Work is held on this table against a 127 mm sanding disc. Datum: the middle of the table's edge at the disc, at the top surface; x away from the disc, y rearward.

- The table tilts outer side down, 0 to 45 degrees, about a line along that edge, 1 mm below the top. The disc is 1.5 mm from the edge and must never be touched.
- A bracket's flange meets the underside 11.5 mm below the top, over x 18 to 63, y -87 to -34. Its M5 screws come up at (29,-82), (56.5,-82) and (56.5,-50), reaching 5.7 mm in.
- A fixed pad of the disc's guard lies under the edge from y -70 to -65. Its top falls away from the disc at 45 degrees, from 3 mm below the tilt axis at x -2.5 to 12.5 mm below it at x 7, where the pad's upper part ends.
- A mitre gauge slides parallel to the disc on a 12 x 4 mm bar, flush with the top. Its fence reaches 38 mm to either side.
- 50 N may press anywhere.
- 20,000 a year.

The top must be flat and the slot straight, so both are milled in one set-up on an aluminium A380 die casting. The underside stays as cast.

The table is 93 x 174 mm, which supports work 23 mm beyond each side of the disc. The outer corners are cut off. The top plate is 3.5 mm thick, with a 3 mm border and ribs below for stiffness, since the bracket holds only the front part. Three bosses take the M5 threads.

The edge at the disc is bevelled underneath at about 34 degrees to the top. Tilted to 45 degrees, that face still leans away from the disc, and the gap stays at 1.15 mm. A pocket in the underside lets the table pass over the fixed pad.

The slot is 12.2 mm wide and 4.5 mm deep, which gives the bar 0.1 mm at each side. It runs 45 mm from the edge, so the fence ends 7 mm short of it. Its floor is 3 mm thick.

The part in CadQuery (millimetres):

```python
"""Disc table."""

import math
import cadquery as cq

DRAFT = 1.5
WALL = 3
PITCH = {4: 0.7, 5: 0.8, 6: 1, 8: 1.25}
TABLE_CORNER = 30
TABLE_EDGE = 1
DISC_TABLE_L, DISC_TABLE_W, DISC_TABLE_T, BEVEL = 93, 174, 11.5, 15
PIVOT_Y = -70  # the face of the guard's pad
TABLE_SCREWS = [(29, 12), (56.5, 12), (56.5, -20)]
BAR_X = 45
SLOT_W = 12.2
SLOT_DEPTH = 4.5


def lean(length, angle=DRAFT):
    return length * math.tan(math.radians(angle))


def tapped(size, length):
    """The tool for a drilled and tapped hole that goes up from the origin."""
    r = round(size - PITCH[size], 1) / 2
    depth = round(length + 1.5 * PITCH[size] + 0.3 * size, 1)
    return (
        cq.Workplane("XZ")
        .polyline([(0, -1), (size / 2, -1), (size / 2, length), (r, length), (r, depth - 0.6 * r), (0, depth)])
        .close()
        .revolve(360, (0, 0, 0), (0, 1, 0))
    )


def table_blank(outline, thickness):
    """A slab with a broken top edge; the die parts under that edge."""
    parting = cq.Workplane("XY", origin=(0, 0, -TABLE_EDGE))
    edge = parting.placeSketch(outline).extrude(TABLE_EDGE, taper=35)
    return (
        cq.Workplane("XY", origin=(0, 0, -TABLE_EDGE))
        .placeSketch(outline)
        .extrude(TABLE_EDGE - thickness, taper=DRAFT)
        .union(edge)
    )


half, left, right = DISC_TABLE_W / 2, BAR_X - SLOT_W / 2, BAR_X + SLOT_W / 2
screws = [(x, PIVOT_Y - z) for x, z in TABLE_SCREWS]

outline = (
    cq.Sketch()
    .polygon([
        (0, -half), (DISC_TABLE_L - 25, -half), (DISC_TABLE_L, TABLE_CORNER - half),
        (DISC_TABLE_L, half - TABLE_CORNER), (DISC_TABLE_L - 25, half), (0, half), (0, -half),
    ])
    .vertices()
    .fillet(1.5)
)
table = table_blank(outline, DISC_TABLE_T)

# ribbed underside
depth = DISC_TABLE_T - 3.5
rib_y = abs(screws[2][1])
inner, outer, end = rib_y - 1.25, rib_y + 1.25, half - WALL
x0, x1, x2, x3 = BEVEL - 2, left - 3, right + 3, DISC_TABLE_L - WALL
turn = math.atan2(25, TABLE_CORNER)
corner_pocket = [
    (x2, outer),
    (x3, outer),
    (x3, half - TABLE_CORNER - WALL * math.tan(turn / 2)),
    (DISC_TABLE_L - 25 - WALL * math.tan((math.pi / 2 - turn) / 2), end),
    (x2, end),
]
pockets = (
    cq.Workplane("XY", origin=(0, 0, -DISC_TABLE_T))
    .pushPoints([((x0 + x1) / 2, 0)])
    .rect(x1 - x0, 2 * inner)
    .pushPoints([((x2 + x3) / 2, 0)])
    .rect(x3 - x2, 2 * inner)
    .pushPoints([((x0 + x1) / 2, way * (outer + end) / 2) for way in (-1, 1)])
    .rect(x1 - x0, end - outer)
    .polyline(corner_pocket)
    .close()
    .polyline([(x, -y) for x, y in corner_pocket])
    .close()
    .extrude(depth, taper=3)
)

# the tilted table passes over the guard's pad
pad_relief = (
    cq.Workplane("XY", origin=((1 + BEVEL) / 2, PIVOT_Y + 3, -DISC_TABLE_T))
    .rect(BEVEL - 1, 10)
    .extrude(depth, taper=3)
)
pockets = pockets.union(pad_relief)

# screw bosses, each with its seam turned out of the pockets
boss = cq.Workplane(
    obj=cq.Solid.makeCone(4.5 - lean(1, 3), 4.5 + lean(depth + 1, 3), depth + 2)
).rotate((0, 0, 0), (0, 0, 1), 225)
for x, y in screws:
    pockets = pockets.cut(boss.translate((x, y, -DISC_TABLE_T - 1)))
pockets = pockets.faces(">Z").edges().fillet(0.8)

bar_pocket = (
    cq.Workplane("XY", origin=(BAR_X, 0, -DISC_TABLE_T))
    .rect(SLOT_W, DISC_TABLE_W - 2 * WALL)
    .extrude(DISC_TABLE_T - SLOT_DEPTH - WALL, taper=4)
    .faces(">Z")
    .edges()
    .fillet(0.8)
)

bevel = (
    cq.Workplane("XZ")
    .polyline([(-1.5, -0.5), (-1.5, -DISC_TABLE_T), (BEVEL, -DISC_TABLE_T)])
    .close()
    .extrude(half + 1, both=True)
)
slot = (
    cq.Workplane("XZ")
    .polyline([(left, -SLOT_DEPTH), (right, -SLOT_DEPTH), (right, 1), (left, 1)])
    .close()
    .extrude(half + 1, both=True)
)

table = table.cut(pockets).cut(bar_pocket).cut(bevel).cut(slot)

screw_hole = tapped(5, 7.7)
for x, y in screws:
    table = table.cut(screw_hole.translate((x, y, -DISC_TABLE_T)))

result = table
```
